- Closes the back of a robot's elbow over three motors and their cables.
- Datum: the joint plane, 100 mm behind the elbow axis. Places are (left, up): left from the robot's middle plane, up from that axis.
- Joint: about 180 × 400 mm over its outline, with a 2 mm foam gasket.
- M6 threads: (72, 110), (−10, 256), (−122, 142), (−97, −14), (−8, −159), (70, −62).
- Motors, 60 mm round and 56 over their last 30 mm: (0, 115), ending 144 mm back; (0, 182) and (−62, 138), ending 90 mm back. Cables need 25 mm behind each.
- The harness enters at (−18, −98) and turns up behind the motors.
- A socket, M16 × 1.5, points up, 146 mm back and 42 mm to the right.
- The lower arm sweeps past on the left. At 210, 280 and 350 mm from the elbow axis, its face is 77, 50 and 2 mm left.
- Coolant mist; 1,500 yearly.

One deep box over everything would strike the lower arm, so the cover has three tiers: 120 mm deep over the two motors that end first, 182 over the third and 208 over the harness. Each tier narrows toward the rear. That keeps clear of the arm and also lets the casting leave its mould.

The third motor sets how far the second tier may narrow on the left. With the left edge of its rear section at 28 mm, the inside would be 27.8 mm left at the motor's end, and the motor reaches 28, so they would touch. The edge is therefore at 31 mm. That leaves 2 mm beside the motor and still more than 3 mm to the arm.

At 1,500 a year a gravity die pays and gives a clean outside. The A356 wall is 4.5 mm, thin enough to stay light and thick enough to fill over this height.

Six lugs, 14 mm thick, take the screws outside the gasket. The rim inside them is milled 1.35 mm lower. When the lugs meet the housing, the foam is squeezed by a third, however hard the screws are tightened.

A flat shelf on the second tier carries the thread for the socket. It lies to the right, so the plugged-in cable passes the lower arm.

The part in CadQuery (millimetres):

```python
"""Rear cover. X points forward, Y left and Z up from the elbow axis; the joint plane is at X = -100."""

import math
import cadquery as cq

STOCK = 2.5  # the cut of the joint face starts so far out; the casting has 2 mm there
GASKET_ROOM = 1.35
CLEAR = 6.6  # M6, ISO 273


def polar(radius, angle, centre=(0, 0)):
    return centre[0] + radius * math.cos(math.radians(angle)), centre[1] + radius * math.sin(math.radians(angle))


def oblong(a0, a1, b0, b1, r):
    """The corner circles of a rounded rectangle."""
    return [(a1 - r, b0 + r, r), (a1 - r, b1 - r, r), (a0 + r, b1 - r, r), (a0 + r, b0 + r, r)]


def grown(circles, by):
    return [(a, b, r + by) for a, b, r in circles]


def arcs(circles):
    """Start, middle and end of each arc of a taut band round circles (a, b, r), counter-clockwise."""
    normals = []
    for (a, b, r), (c, d, s) in zip(circles, circles[1:] + circles[:1]):
        normals.append(math.degrees(math.atan2(d - b, c - a) - math.acos((r - s) / math.hypot(c - a, d - b))))
    found = []
    for (a, b, r), start, end in zip(circles, normals[-1:] + normals, normals):
        turn = (end - start) % 360
        found.append([polar(r, start + turn * part, (a, b)) for part in (0, 0.5, 1)])
    return found


def band(circles, level):
    """The outline of that band, across X."""
    (start, middle, end), *others = arcs(circles)
    outline = cq.Workplane("YZ", origin=(level, 0, 0)).moveTo(*start).threePointArc(middle, end)
    for start, middle, end in others:
        outline = outline.lineTo(*start).threePointArc(middle, end)
    return outline.close()


def blend(sections):
    """A loft through sections (level, circles)."""
    return cq.Workplane(obj=cq.Solid.makeLoft([band(circles, level).val() for level, circles in sections], True))


def crown(circles, level, radius):
    """Sections that round a loft's rear end off to a level."""
    return [(level + radius * (1 - math.sin(t)), grown(circles, radius * (math.cos(t) - 1))) for t in map(math.radians, (0, 22.5, 45, 67.5, 90))]


ELBOW_REAR = -100
ELBOW_SECTION = [(25, -122, 30), (36, -40, 30), (36, 150, 30), (16, 221, 28), (0, 222, 28), (-35, 220, 28), (-84, 165, 32), (-84, 118, 32), (-40, -121, 30), (0, -123, 30)]
COVER_SPOTS = [(72, 110), (-10, 256), (-122, 142), (-97, -14), (-8, -159), (70, -62)]
COVER_LUGS = [[(y, z, 9), (*polar(-14, angle, (y, z)), 14)] for (y, z), angle in zip(COVER_SPOTS, (0, 90, 180, 190, 270, 352))]
COVER_WALL, COVER_LUG = 4.5, 14
CONDUIT_AT, COVER_SHELF = (-246, -42), 164  # the socket is set to the right, so that its cable passes the lower arm


def rear_cover_body(wall):
    """Three tiers: over the two motors that end first, over the third, and the room for the harness."""
    rim = [c for c in ELBOW_SECTION if c[0]]
    upper = [(8, -100, 28), (18, -40, 28), (14, 150, 28), (4, 206, 26), (-32, 206, 26), (-78, 162, 30), (-78, 118, 30), (-36, -100, 28)]
    tiers = [
        (ELBOW_REAR + 2, rim, upper, -220, 16),
        (-180, oblong(-84, 46, 10, 163, 24), oblong(-72, 31, 20, 159, 24), -282, 18),
        (-180, oblong(-60, 34, -125, 40, 20), oblong(-56, 14, -100, 32, 20), -308, 9),
    ]
    piece = cq.Workplane("YZ")
    for start, first, last, end, edge in tiers:
        piece = piece.union(blend([(start, grown(first, -wall)), *crown(grown(last, -wall), end + wall, edge - wall)]))
    return piece


casting = rear_cover_body(0)
for lug in COVER_LUGS:
    casting = casting.union(blend([(ELBOW_REAR + 2, lug), (ELBOW_REAR - COVER_LUG, grown(lug, -0.6))]))

y = CONDUIT_AT[1]
casting = casting.union(
    blend([
        (-205, oblong(y - 16, y + 16, COVER_SHELF - 13, COVER_SHELF + 1, 2)),
        (-262, oblong(y - 14, y + 14, COVER_SHELF - 14, COVER_SHELF, 2)),
    ])
)

result = (
    casting.cut(rear_cover_body(COVER_WALL))
    # joint face
    .cut(band(grown(ELBOW_SECTION, 20), ELBOW_REAR + STOCK).extrude(-STOCK))
    # gasket land
    .cut(band(grown(ELBOW_SECTION, 1), ELBOW_REAR).extrude(-GASKET_ROOM))
    # screw holes
    .copyWorkplane(cq.Workplane("YZ", origin=(ELBOW_REAR, 0, 0)))
    .pushPoints(COVER_SPOTS)
    .hole(CLEAR, COVER_LUG + 1)
    # socket and its seat
    .copyWorkplane(cq.Workplane("XY", origin=(0, 0, COVER_SHELF + 2)))
    .pushPoints([CONDUIT_AT])
    .cboreHole(16, 24, 3, 16)
)
```
